Seven live conductors stand side by side in front of a transformer's coils, and two level bars must hold them apart and off the frame. Design the bar, 600 a year.

Positions are from the bar's middle, plus to the left. Conductors are 88 wide at -316, -58 and 200; 32 wide at -159, 99 and 342; and 40 wide at 32. Each lies flat on the front and is held by two M8 bolts, 25 apart in height, tightened to 9 N m. Washers are 24 across.

At each end a steel bracket, 5 thick, bears on the back, with two M8 bolts at ±397, also 25 apart. The frame allows 860 in length.

Pulls on the installer's cables can load one bar with up to 600 N in any direction. The bar sits in warm air inside an outdoor enclosure, up to 600 V, where dust and damp can settle.

Dust and damp at 600 V call for a material that resists tracking and flame, so the bar is GPO-3 glass-polyester. A plain strip needs no mould: it is sawn to 840 mm and all 18 holes, 9 mm across, are drilled in one jig.

Its height follows from the washers. Two of 24 mm, 25 mm apart, span 49 mm, and the bar is 50. At 9 N m a bolt clamps with about 5.6 kN, which is 14 MPa under a washer.

The thickness is 32 mm. A forward pull of 600 N at mid-span gives 600 x 794 / 4 = 119 N m. Through a pair of holes, 32 mm of height remains, so the stress is 119,000 / (32 x 32² / 6) = 22 MPa. That leaves a wide margin for heat and ageing.

The hole pattern covers every conductor, so the upper and lower bars are the same part.

The model, in CadQuery:

```python
"""Terminal bar."""

import cadquery as cq

CLEARANCE_HOLE = {6: 8, 8: 9, 10: 11, 12: 13.5}
LEG_PITCH = 258
CLAMP_L = 840
COIL_YS = (LEG_PITCH, 0, -LEG_PITCH)
LEAD_W = 40
LEAD_Y = 34
BAR_T = 32
BAR_H = 50
BAR_L = CLAMP_L
X_PAD_W = 88
PAD_BOLT_PITCH = 25
X_PAD_YS = [y - LEAD_Y + LEAD_W / 2 - X_PAD_W / 2 for y in COIL_YS]  # X1, X2, X3
H_PAD_YS = [y + offset for y, offset in zip(COIL_YS, (84, 99, 99))]  # H3, H1, H2
X4_PAD_Y = 32
PAD_BOLTS = [(y, row * PAD_BOLT_PITCH / 2) for y in (*X_PAD_YS, *H_PAD_YS, X4_PAD_Y) for row in (1, -1)]
ARM_GAUGE = 23
ARM_BOLT_PITCH = 25
ARM_BOLT_Y = BAR_L / 2 - ARM_GAUGE

result = (
    cq.Workplane("YZ")
    .rect(BAR_L, BAR_H)
    .pushPoints(PAD_BOLTS)
    .circle(CLEARANCE_HOLE[8] / 2)
    .rarray(2 * ARM_BOLT_Y, ARM_BOLT_PITCH, 2, 2)
    .circle(CLEARANCE_HOLE[8] / 2)
    .extrude(-BAR_T)
)
```
